Design the piece that joins a robot's upper arm to its roll joint. z = 0 is the arm's end face; negative is towards the joint.

- Joint flange: rim Ø171.9, face at z = −12; eight M6 threads on a 160 mm circle at 0°, ±16°, 90°, 164°, 180°, 196° and 270°; a 5 mm dowel at 30°.
- Fixed housing: Ø213, front face at z = −21.5; keep a 2 mm seam. Its rim has a notch at 0°, 2.5 mm deep, for a 4 mm pin that is laid across the seam to set the joint's mastering angle; the collar needs the same.
- Arm: 114 × 136 mm; four M8 threads at (±47, ±43), two 5 mm dowels at (14, ±41).
- Conduits end here: Ø17 at (±9.5, ±58), Ø11 at (−45.5, ±6). Their seven leads, Ø4.5, come from the arm's hollow middle.
- A clamp and plug, 32 × 68 mm, pass through the centre.
- Loads: bending 1,150 N m, twist 484 N m.
- The M6 heads are hidden by a 1.5 mm cover plate.
- 100 a year.

The M8 screws must go in from the joint side and the M6 from the arm side, so the collar is fitted to the arm first and hides one set behind it. It is turned from 6061 bar, Ø215 × 21 mm, and the holes and cable ways are milled.

A 12 mm web carries the load. If one pair of M8 acts as pivot, the other two hold 1,150 / 0.086 / 2 = 6.7 kN each, with 6.7 mm of web under their heads. Twist asks 484 / 0.08 / 8 = 756 N of friction at each M6.

Behind the web a Ø172 bore centres on the flange, and the rim ends at z = −19.5 for the seam. The leads cross in a 6.5 mm deep recess and rise through 7 mm slots into the conduits, which sit in 3.5 mm deep sockets. One dowel hole is a slot, so two pins cannot fight. In front, a 1.5 mm step takes the cover plate.

CAD program (CadQuery, mm):

```python
"""Large collar."""

import math
import cadquery as cq

LEAD_IN = 0.5
CLEAR = {3: 3.4, 4: 4.5, 5: 5.5, 6: 6.6, 8: 9}
SINK = {3: 6, 4: 8, 5: 10, 6: 11, 8: 15}  # counterbores and spot faces
HEAD_ROOM = 0.3  # over a sunk head
LOW_HEAD = 5  # DIN 7984 M8
PIN_LOOSE = 0.03
MARK, MARK_DEPTH = 4, 2.5  # mastering notch on each side of a joint's seam
SIDE_FLOOR = 49.5
FRONT_FLOOR = 40
SCREW_ROW = 43
PORT = (47, SCREW_ROW)
SPINE_DOWEL = (14, 41)
CONDUIT = 17
CONDUIT_AT = (9.5, SIDE_FLOOR + CONDUIT / 2)
SLEEVING = 11
SLEEVING_AT = (FRONT_FLOOR + SLEEVING / 2, 6)
CONDUIT_SOCKET = 3.5
CONDUIT_PLAY = 0.5
DOWEL = 5
DOWEL_SLOT = 7
DOWEL_LOOSE = DOWEL + PIN_LOOSE
COLLAR_FACE, COLLAR_BACK, COLLAR_CHAMFER = 1.5, -19.5, 7
COLLAR_WEB, TRIM_R = 12, 86
LINK_PILOT, LINK_PCD, LINK_SCREW_ANGLE, LINK_DOWEL_ANGLE = 172, 160, 16, 30  # a driver of 24 stands on each screw, beside the arm
CHANNEL_DEPTH, CHANNEL, CHANNEL_END, CHANNEL_CORNER, COLLAR_RECESS = 6.5, 30, 64, 6, 54  # cable ways in the collar's back
CABLE_SLOT, CABLE_SLOT_LENGTH = 7, 11
RISER = 27.5  # how far inside its 11 mm conduit a lead comes down out of the arm's hollow middle
COLLAR_HOLE, COLLAR_WINDOW = 25, (34, 72)  # as turned, and as milled: it passes over clamp and plug
LARGE_R = 107
LARGE_COLLAR = LARGE_R + 0.5


def polar(radius, angle):
    return radius * math.cos(math.radians(angle)), radius * math.sin(math.radians(angle))


def mirrored(x, y):
    return [(x, y), (-x, y), (-x, -y), (x, -y)]


def link_screws():
    """Three before each of the arm's X faces, and one before each of its Y faces."""
    return [polar(LINK_PCD / 2, side + lean) for side in (0, 180) for lean in (-LINK_SCREW_ANGLE, 0, LINK_SCREW_ANGLE, 90)]


def link_dowel():
    return polar(LINK_PCD / 2, LINK_DOWEL_ANGLE)


def mastering_notch(radius):
    """In the collar's back, on +X; a 4 mm pin lies in the notches on both sides of a seam when the joint is at its mastering angle"""
    return (
        cq.Workplane("XY", origin=(radius - MARK_DEPTH + MARK, 0, COLLAR_BACK))
        .slot2D(2 * MARK, MARK)
        .extrude(MARK)
    )


def collar_section(r):
    """Half the section of the collar, as (radius, z)."""
    bore = LINK_PILOT / 2
    return [
        (COLLAR_HOLE / 2, 0),
        (COLLAR_HOLE / 2, CHANNEL_DEPTH - COLLAR_WEB),
        (COLLAR_RECESS, CHANNEL_DEPTH - COLLAR_WEB),
        (COLLAR_RECESS, -COLLAR_WEB + LEAD_IN),
        (COLLAR_RECESS + LEAD_IN, -COLLAR_WEB),
        (bore, -COLLAR_WEB),
        (bore, COLLAR_BACK + LEAD_IN),
        (bore + LEAD_IN, COLLAR_BACK),
        (r - 1, COLLAR_BACK),
        (r, COLLAR_BACK + 1),
        (r, COLLAR_FACE - COLLAR_CHAMFER),
        (r - COLLAR_CHAMFER, COLLAR_FACE),
        (TRIM_R, COLLAR_FACE),
        (TRIM_R, 0),
    ]


r = LARGE_COLLAR
conduits = mirrored(*CONDUIT_AT)
sleevings = [(-SLEEVING_AT[0], s * SLEEVING_AT[1]) for s in (1, -1)]

disc = (
    cq.Workplane("XZ")
    .polyline(collar_section(r))
    .close()
    .revolve(360, (0, 0, 0), (0, 1, 0))
)

disc = (
    disc.copyWorkplane(cq.Workplane("XY"))
    .pushPoints(link_screws())  # under the cover plate
    .cboreHole(CLEAR[6], SINK[6], 6 + HEAD_ROOM, COLLAR_WEB)
    .pushPoints([link_dowel(), SPINE_DOWEL])
    .hole(DOWEL_LOOSE, COLLAR_WEB)
)

web_back = cq.Plane(origin=(0, 0, -COLLAR_WEB), xDir=(1, 0, 0), normal=(0, 0, -1))
disc = (
    disc.copyWorkplane(cq.Workplane(web_back))
    .pushPoints(mirrored(*PORT))
    .cboreHole(CLEAR[8], SINK[8], LOW_HEAD + HEAD_ROOM, COLLAR_WEB)
)

# cable ways
channel = (
    cq.Workplane("XY", origin=(0, 0, -COLLAR_WEB))
    .rect(CHANNEL, 2 * CHANNEL_END)
    .extrude(CHANNEL_DEPTH)
    .edges("|Z")
    .fillet(CHANNEL_CORNER)
)
window = (
    cq.Workplane("XY")
    .rect(*COLLAR_WINDOW)
    .extrude(-COLLAR_WEB)
    .edges("|Z")
    .fillet(CHANNEL_CORNER)
)
disc = disc.cut(channel).cut(window)

# Under each conduit a cable slot; that of an 11 mm one runs on into the window.
slot_y = CONDUIT_AT[1] - (CABLE_SLOT_LENGTH - 2) / 2
sleeving_run = RISER + CABLE_SLOT / 2
slot_x = -SLEEVING_AT[0] + (sleeving_run - 1) / 2

disc = (
    disc.copyWorkplane(cq.Workplane("XY"))
    .pushPoints(conduits)
    .circle((CONDUIT + CONDUIT_PLAY) / 2)
    .cutBlind(-CONDUIT_SOCKET)
    .pushPoints(sleevings)
    .circle((SLEEVING + CONDUIT_PLAY) / 2)
    .cutBlind(-CONDUIT_SOCKET)
    .pushPoints(mirrored(CONDUIT_AT[0], slot_y))
    .slot2D(CABLE_SLOT_LENGTH + CABLE_SLOT, CABLE_SLOT, 90)
    .cutBlind(-COLLAR_WEB)
    .pushPoints([(slot_x, s * SLEEVING_AT[1]) for s in (1, -1)])
    .slot2D(sleeving_run + 1 + CABLE_SLOT, CABLE_SLOT)
    .cutBlind(-COLLAR_WEB)
    .pushPoints([(SPINE_DOWEL[0], -SPINE_DOWEL[1])])  # the arm's second dowel only stops it turning
    .slot2D(DOWEL_SLOT, DOWEL_LOOSE, 90)
    .cutBlind(-COLLAR_WEB)
)

result = disc.cut(mastering_notch(r))
```
